A rotary union rides on the end of a hose reel's shaft. Design the piece that stops its body from turning and does nothing else: the union must stay free to float with the shaft.

Measure from the outer face of the steel beam under the reel, and downward from the reel's axis. The beam is 60 mm high, its top is 70 mm below the axis, and its edges are rounded 5 mm. The union has an arm pointing straight down, with a rubber sleeve 36 mm across. The sleeve's centre is 150 mm from the beam, and it reaches from 65 to 95 mm below the axis. The union is pushed on along the shaft, toward the beam.

If the union seizes, the reel's drive slips at 840 N m. Wet site; 40 a year.

A fork holds the arm sideways and leaves it free up, down and along the shaft. I cut it from 10 mm S235 plate, 190 × 120 mm, by laser and weld its straight edge to the beam.

The slot is open at the outer end, so the union slides in as it goes onto the shaft. It is 38 mm wide, which gives 1 mm a side: at 36 mm, the same as the sleeve, it would have no play, and once painted it would grip the rubber and hinder the float. Its round bottom leaves 11 mm behind the sleeve for float. The plate's top lies 75 mm below the axis. That puts the plate's edge on the flat of the beam, right below its rounded edge, onto which the upper weld runs, and the plate at the middle of the sleeve.

A seized union pushes with 840 N m / 0.08 m = 10.5 kN. At the beam this is 1,580 N m in the plane of the plate, or 66 MPa over a modulus of 24,000 mm³. The outer corners are rounded 6 mm.

CAD program (build123d, mm):

```python
"""Union shelf.

x = 0 lies 90 mm out from the beam's face, y = 0 below the reel's axis,
and z = 0 is the plate's underside, 85 mm below that axis; z points up.
"""

from build123d import *

TUBE = 60
SHORT_X = 270
SHELF_T = 10
UNION_X = 390
TORQUE_ARM = (60, 20)
BUFFER_D = 36
BUFFER_PLAY = 1  # on each side of the sleeve, so that the painted slot doesn't grip it


def contour(*corners):
    """A face through corners (x, y) or (x, y, radius)."""
    with BuildSketch(mode=Mode.PRIVATE) as sketch:
        face = Face(Wire.make_polygon([c[:2] for c in corners]))
        add(face if face.normal_at().Z > 0 else -face)
        for x, y, radius in (c for c in corners if len(c) == 3):
            fillet(sketch.vertices().sort_by_distance((x, y, 0))[0], radius)
    return sketch.sketch


# Its fork holds the rotary union against turning only
left = SHORT_X + TUBE / 2 - UNION_X
with BuildPart() as shelf:
    with BuildSketch():
        add(contour((left, -60), (100, -60, 6), (100, 60, 6), (left, 60)))
        with Locations((100, 0)):
            SlotCenterToCenter(2 * (110 - TORQUE_ARM[0]), BUFFER_D + 2 * BUFFER_PLAY, mode=Mode.SUBTRACT)
    extrude(amount=SHELF_T)

result = shelf.part
```
